This ring ends a thin stainless tube on a high-vacuum valve and bolts it to a standard CF 13.25 inch flange. Measured from the sealing face, the standard fixes 336.5 mm outside diameter, 28.4 mm thickness, 30 bolts of 3/8 inch on 306.3 mm, a gasket recess of 294.5 mm, and a knife edge on 288.3 mm, 0.65 mm down, with a 20° outer flank. The tube, 254 mm outside and 248 mm inside, comes from the back and ends 9 mm below the face; the joint must be gas-tight on the vacuum side, down to 1e-9 mbar, and survive baking at 100 °C. Two go into each valve, 240 a year.

The standard settles the face, so the design work is at the tube. I turn the ring from 304 plate, which welds to the tube and suits the bake.

A 254.6 mm socket enters from the back and stops 9 mm below the face, with 0.3 mm round the tube. The bore ahead of it is 252 mm. That leaves a 1.3 mm shoulder to locate the tube, and exposes its end for a continuous weld from inside.

At the back, a relief 3.5 mm deep from 257 to 286 mm leaves a 1.2 mm lip round the tube. Outside stitch welds then heat little metal. The lip's root has a 3 mm radius.

The 9.9 mm bolt holes come within 0.95 mm of the gasket recess, so they are drilled to position. Recess and knife edge are finished in one cut after welding, which removes distortion from the seal.

CAD program (FreeCAD, mm):

```python
"""CF flange."""

import FreeCAD as App
import Part
from FreeCAD import Vector
from math import cos, pi, radians, sin, tan

RIM_EDGE = 1  # chamfer on the rims of flanges
TUBE_PLAY = 0.6
CF_D, CF_T, CF_BORE = 336.5, 28.4, 252
CF_HOLES, CF_HOLE_D, CF_PCD = 30, 9.9, 306.3
CF_RECESS_D, CF_FLOOR = 294.5, 1.2  # gasket recess
KNIFE_D, KNIFE_Z, KNIFE_OUT, KNIFE_IN = 288.3, 0.65, 20, 70  # tip and flank angles, turned to Ra 0.8
CF_TUBE_Z = 9  # the tube ends this far under the face
CF_RELIEF_D, CF_RELIEF, CF_LIP_D, CF_LIP_R = 286, 3.5, 257, 3  # weld relief in the back
TUBE_D = 254
KNIFE_RECESS = [(CF_BORE, 0), (CF_RECESS_D, 0),
                (CF_RECESS_D, KNIFE_Z + (CF_RECESS_D - KNIFE_D) / 2 * tan(radians(KNIFE_OUT))), (KNIFE_D, KNIFE_Z),
                (KNIFE_D - 2 * (CF_FLOOR - KNIFE_Z) / tan(radians(KNIFE_IN)), CF_FLOOR), (CF_BORE, CF_FLOOR)]


def turned(section):
    """Revolves a half section of (diameter, z) about the Z axis."""
    points = [Vector(d / 2, 0, z) for d, z in section]
    half = Part.Face(Part.makePolygon(points + points[:1]))
    return half.revolve(Vector(0, 0, 0), Vector(0, 0, 1), 360)


def ring(outside, bore, z, height):
    """A ring, or with no bore a disc, from z upward."""
    return turned([(bore, z), (outside, z), (outside, z + height), (bore, z + height)])


def rims(piece, *places):
    """The circular edges at the given (diameter, z)."""
    return [edge for edge in piece.Edges if isinstance(edge.Curve, Part.Circle) for d, z in places
            if abs(edge.Curve.Radius - d / 2) < 0.01 and (edge.Curve.Center - Vector(0, 0, z)).Length < 0.01]


flange = ring(CF_D, CF_BORE, 0, CF_T)
flange = flange.cut(turned(KNIFE_RECESS))
flange = flange.cut(ring(TUBE_D + TUBE_PLAY, 0, CF_TUBE_Z, CF_T))
flange = flange.cut(ring(CF_RELIEF_D, CF_LIP_D, CF_T - CF_RELIEF, CF_RELIEF))
flange = flange.makeFillet(CF_LIP_R, rims(flange, (CF_LIP_D, CF_T - CF_RELIEF)))
flange = flange.makeChamfer(RIM_EDGE, rims(flange, (CF_D, 0), (CF_D, CF_T)))

holes = []
for i in range(CF_HOLES):
    angle = 2 * pi * i / CF_HOLES
    base = Vector(CF_PCD / 2 * cos(angle), CF_PCD / 2 * sin(angle), -1)
    holes.append(Part.makeCylinder(CF_HOLE_D / 2, CF_T + 2, base))
flange = flange.cut(holes)

result = flange
Part.show(result)
```
